A round floor robot needs a dark, printed face over its top shell, which hands wipe and furniture scrapes. It lies in a round bed in the shell, 314.4 mm across at its floor and 2 mm deep, and should end level with the rim. Measured from the bed's centre, a turret collar 87 mm across stands in the middle, and a round-ended key bezel, 54 long and 19.5 wide, is centred 103 mm ahead with its length pointing forward. Both stand higher than the rim. We need 60,000 a year.

This is a flat face with two openings, so I cut it from sheet instead of moulding it. A moulded disc this wide and thin would tend to warp, and sheet can be printed flat before cutting. Hard-coated PC takes scrapes and doesn't crack at the cut edges.

The sheet is 2 mm thick, the depth of the bed; only the adhesive's thickness lifts it above the rim. The outside is 314 mm, which leaves 0.2 mm all round at the bed's floor. The middle hole is 87.4 mm and the slot 54.4 by 19.9, so collar and bezel each have 0.2 mm of gap. They stand above the panel and hide its cut edges from the side. There are no screw holes: the whole underside is free for adhesive.

CAD program (build123d, mm):

```python
"""Top panel."""

from build123d import *

PANEL_R, PANEL_T = 157, 2
DRAFT = 1.0
COLLAR_R = 43.5
KEY_X = 103
KEY_L = 54
KEY_W = 19.5


def disc(d, *at):
    with BuildSketch() as s:
        with Locations(*(at or [(0, 0)])):
            Circle(d / 2)
    return s.sketch


def stadium(length, width, at=(0, 0), angle=0):
    with BuildSketch() as s:
        with Locations(at):
            SlotOverall(length, width, rotation=angle)
    return s.sketch


def merged(*sketches, less=()):
    with BuildSketch() as s:
        for sketch in sketches:
            add(sketch)
        for sketch in less:
            add(sketch, mode=Mode.SUBTRACT)
    return s.sketch


def prism(sketch, z0, z1, draft=DRAFT, plane=Plane.XY):
    """The sketch at z0, extruded to z1 and narrowing by the draft on its way."""
    with BuildPart() as p:
        extrude(sketch, amount=abs(z1 - z0), taper=draft)
    solid = p.part if z1 > z0 else p.part.mirror(Plane.XY)
    return solid.moved(plane.location * Location((0, 0, z0)))


def boss(sketch, z0, z1, draft=DRAFT, plane=Plane.XY):
    add(prism(sketch, z0, z1, draft, plane))


with BuildPart() as p:
    boss(merged(disc(2 * PANEL_R), less=[disc(2 * COLLAR_R + 0.4), stadium(KEY_L + 0.4, KEY_W + 0.4, (KEY_X, 0))]), 0, PANEL_T, 0)

result = p.part
```
